On a tracked mower, a level beam top sticks out from an upright chassis plate and carries the track. The corner between them needs bracing at three places on each side.

Requirements, measured from the corner:
- Both neighbours are 4 mm steel, at 90 degrees, and joined by a weld seam along the corner.
- Free room is 82 mm up the plate, below the drive's bracket, and 77 mm out along the beam, before an opening.
- With the whole machine on one track, 1,770 N pushes up 93 mm out from the plate; three braces share it.
- Mud must not pack behind it more than necessary.
- 2,400 are needed a year.

The three braces share 1,770 N × 93 mm = 165 N m, so each takes 55 N m. I give it legs of 70 mm, which fit the room both ways. The inner corner is cut off by 6 mm to pass over the seam, so 64 mm of each leg is welded. The weakest section is the throat, 33 mm across: in 4 mm plate it sees 6 × 55,000 / (4 × 33²) = 76 MPa. Thinner would do, but 4 mm matches its neighbours for welding.

The free edge is a hollow arc of 70 mm radius instead of a straight line. It takes away metal that this load doesn't need. The toes end about 6 mm high, which gives the weld something to run round without burning a sharp tip away.

It is a flat laser-cut piece of S235, small enough to be deburred in a tumbler.

The model, in CadQuery:

```python
"""Gusset."""

import cadquery as cq

PLATE = 4  # chassis plate and its inside bend radius
WELD_CLIP = 6  # corner cut off a plate to clear a seam or a bend
GUSSET_LEG = 70
GUSSET_TOE = 6


gusset = (
    cq.Workplane("XY")
    .polyline([(WELD_CLIP, 0), (GUSSET_LEG, 0), (GUSSET_LEG, GUSSET_LEG), (0, GUSSET_LEG), (0, WELD_CLIP)])
    .close()
    .extrude(PLATE)
    .cut(
        cq.Workplane("XY")
        .center(GUSSET_LEG + GUSSET_TOE, GUSSET_LEG + GUSSET_TOE)
        .circle(GUSSET_LEG)
        .extrude(PLATE)
    )
)

result = gusset
```
